Design the barrel of a hand air pump that hangs inside a pressure sprayer's bottle. Air is drawn in above the piston and pushed out through the barrel's floor. Depths are measured down from the roof of the head, which the barrel butts against.

- Head: female thread for 27 mm × 3 mm, 0.9 mm deep, 10° flanks, 0.4 mm play, running up from 10.5 mm depth. An O-ring 22 × 1.5 mm seals against the roof and wants 20% squeeze.
- Piston: 19.4 mm flanges, 9 mm long, 120 mm stroke from the roof down. It is hollow from below, 11.6 mm across and 6.5 mm deep. Its rubber ring measures 20.5 mm free and suits a 20 mm bore.
- Outlet valve: a rubber umbrella, 14 mm across, under the floor. Its 3 mm stem grips 1.7 mm and ends in a barb, which stands 3.5 mm above the floor.
- A 6 mm suction tube runs 19 mm from the axis.

The bottle's 3 bar acts on the outside while the inside is at atmosphere. The barrel is screwed in from below. Wet, outdoors; 500,000 a year.

The ring rubs along this bore at every stroke, so the bore decides the process: PP, injection moulded on a long polished core and used as moulded. The bore narrows only from 20.0 to 19.8 mm, because normal draft over 130 mm would change the ring's squeeze far too much.

The bore is 130 mm deep: 120 for the stroke, 9 for the piston and 1 mm spare. The valve's barb stands higher than that, but goes into the piston's hollow and clears its top by 1 + 6.5 − 3.5 = 4 mm. A flared mouth lets the ring in without cutting it. The 1.7 mm wall sees 0.3 × 11.7/1.7 ≈ 2 MPa from outside.

At the top, a 22 mm spigot centres the O-ring, and a shoulder 1.2 mm down squeezes it 20%. The same core forms both, so no parting line crosses the seal.

Four 2 mm holes in the floor lie on a 4.3 mm radius, between the umbrella's stem and its sealing rim. Four ribs, 25 mm long at the lower end, give a grip for screwing the barrel home, and reach 12.9 mm from the axis, clear of the suction tube.

The model, in CadQuery:

```python
"""Pump cylinder."""

from math import radians, tan
import cadquery as cq

PUMP_THREAD = dict(major=27, pitch=3, flank=10, depth=0.9, turns=2)
DECK_Z = 37
PUMP_Z = 47.5
PUMP_THREAD_Z = 37
PUMP_BORE, STROKE, PUMP_WALL = 20, 120, 1.7
PUMP_TAPER, PUMP_RIB, PUMP_RIB_L = 0.2, 1.2, 25  # the bore narrows this much from mouth to floor; ribs to screw the cylinder in by
FLANGE_T = 2
RING_GROOVE = 5
PISTON_L = 2 * FLANGE_T + RING_GROOVE
BORE_L = STROKE + PISTON_L + 1
SEAL_BORE, SEAL_GAP = 22, 1.2  # for the cylinder's O-ring
UMBRELLA_STEM = 3
PORT_D = 2
PORT_AT = 4.3


def root_r(thread):
    """Radius at the root of the male thread."""
    return thread["major"] / 2 - thread["depth"]


def ridge_width(thread, r):
    """Width of the male ridge at radius r."""
    return thread["pitch"] * 0.45 + (thread["major"] - thread["depth"] - 2 * r) * tan(radians(thread["flank"]))


def ridge(thread):
    """The turns of a male thread about Z, the first one half a pitch above z = 0."""
    pitch, root, z = thread["pitch"], root_r(thread), thread["pitch"] / 2
    radii = (root - 0.2, thread["major"] / 2)
    corners = [(r, z + side * ridge_width(thread, r) / 2) for side in (-1, 1) for r in radii[::side]]
    helix = cq.Wire.makeHelix(pitch, pitch, root, center=cq.Vector(0, 0, z))
    turn = cq.Workplane("XZ").polyline(corners).close().sweep(helix, isFrenet=True)
    return cq.Workplane("XY").newObject([turn.translate((0, 0, k * pitch)).val() for k in range(thread["turns"])])


def make_cylinder():
    r, root, head = PUMP_BORE / 2, root_r(PUMP_THREAD), DECK_Z - PUMP_Z
    body = (
        cq.Workplane("XZ")
        .polyline([
            (r + 0.3, 0), (SEAL_BORE / 2, 0), (SEAL_BORE / 2, -SEAL_GAP), (root, -SEAL_GAP), (root, head),
            (r + PUMP_WALL, head - 3), (r + PUMP_WALL, -BORE_L - PUMP_WALL),
            (UMBRELLA_STEM / 2 + 0.5, -BORE_L - PUMP_WALL), (UMBRELLA_STEM / 2, -BORE_L - 1), (UMBRELLA_STEM / 2, -BORE_L),
            (r - PUMP_TAPER / 2 - 0.5, -BORE_L), (r - PUMP_TAPER / 2, 0.5 - BORE_L), (r, -1.2),
        ])
        .close()
        .revolve(360, (0, 0, 0), (0, 1, 0))
    )
    ribs = (
        cq.Workplane("XY", origin=(0, 0, -BORE_L - PUMP_WALL))
        .polarArray(r + PUMP_WALL, 0, 360, 4)
        .rect(2 * PUMP_RIB, PUMP_RIB)
        .extrude(PUMP_RIB_L)
    )
    ports = (
        cq.Workplane("XY", origin=(0, 0, -BORE_L))
        .polarArray(PORT_AT, 0, 360, 4)
        .circle(PORT_D / 2)
        .extrude(2 * PUMP_WALL, both=True)
    )
    thread = ridge(PUMP_THREAD).translate((0, 0, PUMP_THREAD_Z - PUMP_Z))
    return body.union(ribs).cut(ports).union(thread)


result = make_cylinder()
```
